The right foreplane of a tilt-rotor drone both lifts and houses the wiring of the rotor at its tip. Measure y outward from the centre line and x forward from the rotor's tilt axis. At the body, y 62, the section runs from x −60 to −312 and is 32 mm thick; at y 400 a fairing takes over, from x 12 to −100 and 27 thick. A 16 mm carbon spar, swept 16° forward, crosses the centre line at x −147 and carries the rotor's 29 N; an upright 4 mm pin passes through it at y 393, and through the spigot of the rotor's tilt block, which sits in its end. At the root, parallel to the spar, are a 6 mm pin at x −240, 3 mm above the chord, and a 22 × 10 × 11 mm plug at x −180. A motor controller under a 50 × 54 mm cooling plate belongs at the edge of the rotor's wash, near y 297. Air load reaches 24 N in a pull-up. It sees −30 to +40 °C, and 30 are made a year.

Since the spar takes the rotor's thrust, the arm is a shaped skin that must stay on the spar without fighting it. PA12, printed with a 0.9 mm skin, gives ribs, plug seat and controller bay in one piece at a volume too small for moulds.

Nylon shrinks about 1.8 mm over 350 mm and 50 K, while carbon stays put. Glued all along, the skin would be strained at every cold start. So the arm has five collars round the spar; it is bonded in the one at the root and slides in the other four. The pin at the tip runs in a slot with 2.2 mm for shrinking and 1.5 mm for growth.

The end stops 1.5 mm short of the fairing, and a 5 mm lap slides inside it, so the seam stays covered throughout. The cooling plate lies in a recess in the upper skin, with the controller hanging from it into the arm.

CAD program (build123d, mm):

```python
"""Right arm, the left one's mirror image: outward is -y. x runs along the chord, which sits 12 degrees nose up on the drone."""

import functools
import math
from bisect import bisect
from collections import namedtuple
from build123d import *

ADD, CUT = Mode.ADD, Mode.SUBTRACT
HERE = Location()
X, Y, Z = Vector(1, 0, 0), Vector(0, 1, 0), Vector(0, 0, 1)
FAR = 60  # a cut or a rib that runs right through
SKIN = 0.9
RIB = 1.0
GLUE, PLAY = 0.2, 0.2  # a side, where a part is bonded into a printed seat or lies in one
Foil = namedtuple("Foil", "rows shape camber edge")
FULL = ((0, 0), (0.01, 0.29), (0.04, 0.56), (0.1, 0.81), (0.2, 0.96), (0.32, 1), (0.45, 0.98), (0.6, 0.88), (0.75, 0.66), (0.88, 0.36), (1, 0))
ARM_FOIL = Foil(((62, -60, -312, 32, 0), (170, -35, -238, 30, 0), (280, -12, -168, 28.5, 0), (400, 12, -100, 27, 0), (494, 30, -51, 26.5, 0)), FULL, 0, 1.7)
FOIL_STEPS = (0.1, 0.2, 0.32, 0.45, 0.57, 0.68, 0.78, 0.87, 0.94, 1)
ROOT_RIB = 1.3
PIN_D, PIN_L = 6, 24  # locating pins in the roots
POWER_PLUG = (22, 10, 11)
TILT_X, TILT_Z, MOTOR_Y, ARM_PITCH = 388, 172, 520, 12
ARM = Location((TILT_X, 0, TILT_Z), (0, -ARM_PITCH, 0))
ARM_ROOT = ARM_FOIL.rows[0][0]
ARM_END = 400
ARM_RIBS, ARM_TIP_COLLAR = (150, 235, 350), 386  # the phase wires cross over the spar between the last rib and the tip's collar
ARM_GAP, ARM_SHRINK, ARM_LAP = 1.5, 2.2, 5  # an arm is bonded to its spar at the root only: its end can grow and shrink this far, on a lap inside the fairings
ARM_SPAR_D = 16
ARM_SWEEP = 16
ARM_PIN, ARM_PLUG = (-240, 3), (-180, 0)  # x and z in the root; the pin lies off the chord, so that an arm fits one way only
COOLER_Y, COOLER_CHORD = 297, (0.49, 0.85)
COOLER_W = 50
COOLER_L = 54
COOLER_HOLES = (40, 44)
CONTROLLER = (24, 38, 7)
SPIGOT_AT = (-31, -116)
CROSS_PIN_D, CROSS_PIN_L, CROSS_PIN_HOLE, CROSS_PIN_AT = 4, 24, 4.1, 11  # bonded through spar and spigot, free in a waxed slot of the arm: it clocks the unit and backs up the bond
PILOT_22 = 1.7


def sin(degrees):
    return math.sin(math.radians(degrees))


def cos(degrees):
    return math.cos(math.radians(degrees))


def tan(degrees):
    return math.tan(math.radians(degrees))


def spot(frame, at, side=1):
    """The point `at` of a frame; on the right side (-1) its mirror image."""
    p = (frame * Pos(Vector(at))).position
    return Vector(p.X, side * p.Y, p.Z)


def way(frame, along=Z, side=1):
    return spot(frame, along, side) - spot(frame, (0, 0, 0), side)


def put(frame, at, z=Z, x=None, side=1):
    """A place within a frame, by its origin and its z and x axes."""
    x = x or (X if abs(Vector(z).X) < 0.9 else Y)
    return Location(Plane(spot(frame, at, side), x_dir=way(frame, x, side), z_dir=way(frame, z, side)))


def block(xs, ys, zs, at=HERE, mode=ADD):
    """A box between two x, two y and two z; one number stands for plus and minus."""
    spans = [s if isinstance(s, tuple) else (-s, s) for s in (xs, ys, zs)]
    with Locations(at * Pos(*(sum(s) / 2 for s in spans))):
        Box(*(abs(b - a) for a, b in spans), mode=mode)


def pin(d, z0, z1, at=HERE, mode=ADD):
    with Locations(at * Pos(0, 0, (z0 + z1) / 2)):
        Cylinder(d / 2, abs(z1 - z0), mode=mode)


def bends(corners):
    """For each corner (x, y, radius) of a closed outline: where its arc starts and ends, and its radius, negative where it turns clockwise."""
    out = []
    for before, corner, after in zip(corners[-1:] + corners[:-1], corners, corners[1:] + corners[:1]):
        p, r = Vector(*corner[:2]), corner[2] if len(corner) > 2 else 0
        a, b = (p - Vector(*before[:2])).normalized(), (Vector(*after[:2]) - p).normalized()
        turn = math.atan2(a.cross(b).Z, a.dot(b))
        reach = r * math.tan(abs(turn) / 2)
        out.append((p - a * reach, p + b * reach, math.copysign(r, turn)))
    return out


def outline(corners):
    arcs, edges = bends(corners), []
    for (_, last, _), (start, end, r) in zip(arcs[-1:] + arcs[:-1], arcs):
        if (start - last).length > 1e-6:
            edges.append(Edge.make_line(last, start))
        if r:
            chord = end - start
            sag = r - math.copysign(math.sqrt(r * r - chord.length ** 2 / 4), r)
            edges.append(Edge.make_three_point_arc(start, (start + end) / 2 + chord.normalized().cross(Z) * sag, end))
    return Face(Wire(edges))


def prism(corners, z0, z1, at=HERE, mode=ADD):
    extrude(outline(corners).moved(at * Pos(0, 0, z0)), amount=z1 - z0, dir=way(at), mode=mode)


def rectangle(x0, x1, y0, y1, r=0):
    return [(x0, y0, r), (x1, y0, r), (x1, y1, r), (x0, y1, r)]


def grid(dx, dy):
    return [(i * dx / 2, j * dy / 2) for i, j in ((1, 1), (-1, 1), (-1, -1), (1, -1))]


def steps(first, last, count):
    return [first + (last - first) * k / (count - 1) for k in range(count)]


def blend(rows, s):
    """The row at s, on curves that pass through the given rows and never overshoot them."""
    rates = [[(v - u) / (b[0] - a[0]) for u, v in zip(a, b)] for a, b in zip(rows, rows[1:])]
    slopes = [rates[0], *([2 * p * q / (p + q) if p * q > 0 else 0 for p, q in zip(a, b)] for a, b in zip(rates, rates[1:])), rates[-1]]
    k = min(max(bisect([r[0] for r in rows], s) - 1, 0), len(rows) - 2)
    h = rows[k + 1][0] - rows[k][0]
    t = (s - rows[k][0]) / h
    return [(1 + 2 * t) * (1 - t) ** 2 * a + t * (1 - t) ** 2 * h * p + t * t * (3 - 2 * t) * b + t * t * (t - 1) * h * q for a, b, p, q in zip(rows[k], rows[k + 1], slopes[k], slopes[k + 1])]


def foil_point(foil, y, share, face=0):
    """At span y and that share of the chord: on the upper face (1), the lower face (-1) or the mean line (0)."""
    _, front, rear, thick, rise = blend(foil.rows, y)
    half = thick / 2 * blend([(math.sqrt(a), b) for a, b in foil.shape], math.sqrt(share))[1] + foil.edge / 2 * share ** 2
    return Vector(front + share * (rear - front), y, rise + 4 * foil.camber * (front - rear) * share * (1 - share) + face * half)


def foil_section(foil, y, wall=0):
    """The aerofoil at span y, or the room inside its skin."""
    last = 1
    if wall:
        deep = lambda share: (foil_point(foil, y, share, 1) - foil_point(foil, y, share, -1)).Z
        for _ in range(6):
            last -= (deep(last) - 2 * wall - 1) / (deep(last) - deep(last - 0.01)) * 0.01
    rim = lambda s: foil_point(foil, y, s * s * last, 1 if s > 0 else -1)
    marks = [*(-s for s in FOIL_STEPS[::-1]), 0, *FOIL_STEPS]
    points = [rim(s) + (Y.cross(rim(s + 0.005) - rim(s - 0.005)).normalized() * -wall if wall else Vector()) for s in marks]
    return Wire([Edge.make_spline(points, parameters=marks), Edge.make_line(points[-1], points[0])])


def foil_solid(foil, stations, wall=0):
    return Solid.make_loft([foil_section(foil, y, wall) for y in stations])


def rib(foil, y0, y1, posts, last=0.7, flange=2.4):
    """A rib from y0 to y1, with lightening holes between its posts (x, half width)."""
    _, front, rear, *_ = blend(foil.rows, y0)
    share = lambda x: (front - x) / (front - rear)
    ends = [0.07, *(share(x + sign * half) for x, half in sorted(posts, reverse=True) for sign in (1, -1)), last]
    with BuildPart() as plate:
        block((rear - 5, front + 5), (y0, y1), FAR)
        for a, b in zip(ends[::2], ends[1::2]):
            if (b - a) * (front - rear) > 5:
                rim = [foil_point(foil, y0, s, face) - Z * face * flange for face, run in ((1, steps(a, b, 3)), (-1, steps(b, a, 3))) for s in run]
                prism([(p.X, p.Z) for p in rim], -y1 - 1, -y0 + 1, Rot(90, 0, 0), CUT)
    return plate.part


SHOULDER = (MOTOR_Y + SPIGOT_AT[1]) / cos(ARM_SWEEP)  # from the centre line along the spar to the tilt block
SPAR_APEX = SPIGOT_AT[0] - SHOULDER * sin(ARM_SWEEP)
SWEPT = Rot(0, 0, -ARM_SWEEP)
SPAR_WAY = way(SWEPT, Y)
ARM_SPAR = Pos(SPAR_APEX, 0, 0) * SWEPT
CROSS_PIN = ARM_SPAR * Pos(0, SHOULDER - CROSS_PIN_AT, 0)


def cooler_seat():
    """The cooling plate's underside, on the arm's rear slope."""
    front, rear = (foil_point(ARM_FOIL, COOLER_Y, share, 1) for share in COOLER_CHORD)
    inner, outer = (foil_point(ARM_FOIL, COOLER_Y + side * COOLER_L / 2, sum(COOLER_CHORD) / 2, 1) for side in (-1, 1))
    up = (front - rear).cross(outer - inner).normalized()
    return Location(Plane((front + rear) / 2 - up * 0.8, x_dir=(outer - inner).cross(up), z_dir=up))


ARM_COOLER = cooler_seat()


def arm_root(at, frame=ARM, side=1, sign=1):
    """A place in the arm's root face; z runs along the spar, outward (1) or inward (-1)."""
    return put(frame, (at[0], ARM_ROOT, at[1]), SPAR_WAY * sign, way(SWEPT, X), side)


def plug_housing(size, at):
    block(size[0] / 2 + 1.2, size[1] / 2 + 1.2, (-3, size[2] + 1.2), at)


def plug_pocket(size, at):
    """The plug lies on the ledge at the pocket's floor; its wires pass through."""
    block(size[0] / 2 + PLAY, size[1] / 2 + PLAY, (-5, size[2]), at)
    block(size[0] / 2 - 1.2, size[1] / 2 - 1.2, (0, size[2] + 3), at)


def cooler_frame(at):
    block(COOLER_W / 2 + 2, COOLER_L / 2 + 2, (-1.2, 6), at)
    for x, y in grid(*COOLER_HOLES):
        pin(5.5, -8, 0, at * Pos(x, y))


def cooler_recess(at):
    prism(rectangle(-COOLER_W / 2 - 0.2, COOLER_W / 2 + 0.2, -COOLER_L / 2 - 0.2, COOLER_L / 2 + 0.2, 4), 0, 8, at)
    block(CONTROLLER[0] / 2 + 3, CONTROLLER[1] / 2 + 5, (-4, 1), at)
    for x, y in grid(*COOLER_HOLES):
        pin(PILOT_22, -6.2, 1, at * Pos(x, y))


def arm_spar_x(y):
    return SPAR_APEX + y * tan(ARM_SWEEP)


def cross_pin_slot(width, top):
    half = width / 2
    prism(rectangle(-half, half, -half - ARM_GAP, half + ARM_SHRINK, half), -FAR, top, CROSS_PIN)


@functools.cache
def make_left_arm():
    spar, end = put(ARM_SPAR, (0, 0, 0), Y), ARM_END - ARM_GAP
    with BuildPart() as frames:
        add(rib(ARM_FOIL, ARM_ROOT - 1, ARM_ROOT + ROOT_RIB, [(arm_spar_x(ARM_ROOT), 13), (ARM_PLUG[0], 15), (ARM_PIN[0], 8)], 0.86))
        add(rib(ARM_FOIL, end - ROOT_RIB, end + 1, [(arm_spar_x(end), 10.5)], 0.82, 3))
        for y in ARM_RIBS:
            add(rib(ARM_FOIL, y, y + RIB, [(arm_spar_x(y), 10.5)], 0.82))
        for y0, y1 in ((ARM_ROOT - 3, ARM_ROOT + 10), *((y - 4, y + 4) for y in ARM_RIBS), (ARM_TIP_COLLAR, end + 3)):  # the spar is bonded in the first collar and slides in the others; the last one hoops the tilt block's spigot
            pin(ARM_SPAR_D + 2.4, y0 / cos(ARM_SWEEP), y1 / cos(ARM_SWEEP), spar)
        cross_pin_slot(CROSS_PIN_D + 4, FAR)
        pin(PIN_D + 3, -3, PIN_L / 2 + 1.5, arm_root(ARM_PIN, HERE))
        plug_housing(POWER_PLUG, arm_root(ARM_PLUG, HERE))
        cooler_frame(ARM_COOLER)
    with BuildPart() as lap:
        add(foil_solid(ARM_FOIL, (end - 1, end + ARM_LAP), SKIN + 2 * PLAY))
        add(foil_solid(ARM_FOIL, (end - 2, end + ARM_LAP + 1), 2 * SKIN + 2 * PLAY), mode=CUT)
    with BuildPart() as arm:
        add(foil_solid(ARM_FOIL, steps(ARM_ROOT, end, 6)))
        with BuildPart(mode=CUT):
            add(foil_solid(ARM_FOIL, steps(ARM_ROOT - 0.5, end + 0.5, 6), SKIN))
            add(frames.part, mode=CUT)
        add(lap.part)
        with BuildPart(mode=CUT):
            pin(ARM_SPAR_D + 1.5 * GLUE, 0, SHOULDER + 10, spar)
            cross_pin_slot(CROSS_PIN_HOLE, CROSS_PIN_L / 2)  # from below; blind, so that the top stays smooth
            pin(PIN_D + 2 * GLUE, -4, PIN_L / 2, arm_root(ARM_PIN, HERE))
            plug_pocket(POWER_PLUG, arm_root(ARM_PLUG, HERE))
            cooler_recess(ARM_COOLER)
    return arm.part


shape = make_left_arm()

with BuildPart() as other:
    add(shape)
    mirror(about=Plane.XZ, mode=Mode.REPLACE)

result = other.part
```
